Where a crop-spraying drone's leg passes through the floor of its shell, something must keep spray out of the electronics above. The floor is 2.4 mm thick with a 34 mm hole, and through it goes a 30 mm round metal socket, tilted 19° from vertical, whose axis crosses the floor's underside 0.5 mm outboard of the hole's centre. A side wall stands 21 mm from that centre below the floor, the seal is pushed in from below over the socket or before it, nothing moves in use apart from vibration, and we need 2,000 a year.

The seal has to grip two things at once, a thin floor and a tilted cylinder, so I make it as one moulded EPDM ring; the rubber stands up to water and weather and stretches over the socket.

The plug is 34.2 mm across for the 34 mm hole and as deep as the floor, 2.4 mm. A flange of 38 x 1.5 mm below covers the hole's edge and stops the plug going through; its 19 mm radius stays clear of the wall at 21 mm.

The bore is 29.5 mm, so it is stretched by 0.5 mm on the socket. It is tilted by the same 19°, otherwise it would gape on one side and bunch on the other. The tilt leaves about 1.0 mm of rubber at the thinnest place in the plug, and 2.35 mm at the sides. Between socket and hole there is only 0.64 mm of room at that place, and 2 mm at the sides, so the rubber is squeezed by 36% and 15%. A tighter fit would not do: with a 28.4 mm bore and a 34.6 mm plug, the rubber would be 1.8 mm and 3.1 mm thick there. The plug would hold about two thirds more rubber than the gap has room for, and since rubber changes shape but not volume, the socket would push it out of the hole or strain the thin floor. With the sizes chosen the surplus is about a fifth, and it can rise some 0.5 mm into the free space above the floor. The mould parts at the flange's upper face, and the rubber gives enough to come off the slanted core.

The model, in build123d:

```python
"""Leg boot. Seals the shell's floor, whose underside lies on z = 0, round a leg's socket"""

import math
from build123d import *

SHELL_WALL = 2.4
RECESS_Z = -29
BOOT_HOLE, BOOT_D, BOOT_BORE, BOOT_FLANGE, BOOT_SHIFT = 34, 34.2, 29.5, (38, 1.5), 1.4
PLATE_T = 3
CLAMP_H = 20.5
PLATE_Z = CLAMP_H + PLATE_T
SPLAY = 19


def discs(d, places=((0, 0),), plane=Plane.XY):
    with BuildSketch(plane) as sketch:
        with Locations(*places):
            Circle(d / 2)
    return sketch.sketch


def slope(angle):
    return math.tan(math.radians(angle))


CUT = Mode.SUBTRACT

leg_axis = Plane((0, (-RECESS_Z - PLATE_Z) * slope(SPLAY) - BOOT_SHIFT, 0), (1, 0, 0), (0, -slope(SPLAY), 1))
with BuildPart() as p:
    extrude(discs(BOOT_D), SHELL_WALL)
    extrude(discs(BOOT_FLANGE[0]), -BOOT_FLANGE[1])
    extrude(discs(BOOT_BORE, plane=leg_axis), BOOT_HOLE / 2, both=True, mode=CUT)

result = p.part
```
